A tapping head needs a clutch half that turns the spindle forward and lets go by itself: when the feed stops, the tap draws the spindle out of it. The tap may advance 5 mm at most before it stands still.

Zero is the face of the bronze spacer on which the driver rests, bore 17.2 mm. Plus runs away from the tap.

- Spindle: 11.96 mm, with three hardened round pins, 3.5 mm in diameter, 120 degrees apart. They reach an 8 mm radius and have 0.2 mm end chamfers. Their centres rest at 3.4, go to 5.4 as a hole is started, and leave past zero.
- Mount: pocket 16.75 mm, with three slots of 1.875 mm radius centred on an 8.25 mm radius, 9 mm deep. They turn the driver. The corners where they open into the pocket are rounded to 1.475 mm.
- Spring behind: 14.2 mm inside, 16 mm outside, 4.9 N.

Torque is 6 N m. A pin that lands on the driver must be able to push it back 2 mm. It works in grease. Quantity: 1,500 a year.

Each pin carries 6 N m / (3 × 6.9 mm) = 290 N on 1.75 mm of tooth. Contact pressure is 0.418 × √(290 × 210,000 / 1.75²) = about 1,900 MPa, so the driver is 16MnCr5, milled from a turned blank, case-hardened and ground in the bore.

That pressure needs pins that bear along the whole 1.75 mm, so the driving faces stand 1.75 mm from the notch's radial centre line, which is the pins' radius. At 1.85 mm each pin would lean 0.7 degrees, touch at its outer end and leave a gap of 0.02 mm at the bore. The load there would be at least twice the mean, and the pressure at least √2 times as high, 2,600 MPa. The pins still drop in freely, since the ramp on their other side stands 0.8 mm clear of them at rest.

The driving faces stand parallel to the axis, so torque doesn't wedge the clutch open. The notches are 5.4 mm deep: resting pins reach 5.15 mm and stay clear of the floor. At the start of a hole they push the driver back 1.75 mm, within its 2 mm.

The tips are rounded to 0.5 mm. I expect the pins to ride over them after about 3.5 mm. Pressure then rises to √2 × 4,000 = about 5,600 MPa or more, since the pins lean as they ride over, so the tips are to be tested. Behind each tooth a ramp leads a pin that landed on top down into the next notch.

At 7 mm long the driver keeps 2 mm of travel in the slots. Its lugs stand between the notches, so they keep their full length. The 12.1 mm bore guides it on the spindle.

CAD program (OpenSCAD, mm):

```openscad
// Forward driver. Here z = 0 is its back, where the spring presses, and z runs toward the tap; the spacer's face is at z = 7.

$fn = 96;

DOGS = 3;
ENGAGED = 3.4;
DRIVE_PIN_D = 3.5;
DRIVER_D = 16.5;
DRIVER_BORE = 12.1;
FORWARD_L = 7;
LUG_R = 1.75;
LUG_ROOT = 1.6;
LUG_ANGLE = 80;
RELEASE = ENGAGED + DRIVE_PIN_D / 2;
NOTCH_W = DRIVE_PIN_D;  // no play, so that the pins bear along the whole driving face
FORWARD_NOTCH = RELEASE + 0.25;
RAMP_RUN = 4;
TOOTH_R = 0.5;
eps = 0.01;

length = FORWARD_L;
notch = FORWARD_NOTCH;

face = -NOTCH_W / 2;
floor_z = length - notch;

// Outline of a driver with its three lugs.
module lugged() {
    offset(r = -LUG_ROOT) offset(delta = LUG_ROOT) {
        circle(d = DRIVER_D);
        for (i = [0 : DOGS - 1])
            rotate(LUG_ANGLE + 360 * i / DOGS)
                translate([DRIVER_D / 2, 0])
                    circle(LUG_R);
    }
}

// driving face, floor, ramp and the tooth's round tip
module notch_profile() {
    polygon(concat(
        [for (a = [90 : -5 : 0])
            [face - TOOTH_R + TOOTH_R * cos(a), length - TOOTH_R + TOOTH_R * sin(a)]],
        [
            [face, floor_z],
            [-face, floor_z],
            [RAMP_RUN - face, length],
            [RAMP_RUN - face, length + eps],
            [face - TOOTH_R, length + eps]
        ]
    ));
}

difference() {
    linear_extrude(length)
        difference() {
            lugged();
            circle(d = DRIVER_BORE);
        }
    for (i = [0 : DOGS - 1])
        rotate(360 * i / DOGS)
            rotate([90, 0, 90])
                linear_extrude(DRIVER_D)
                    notch_profile();
}
```
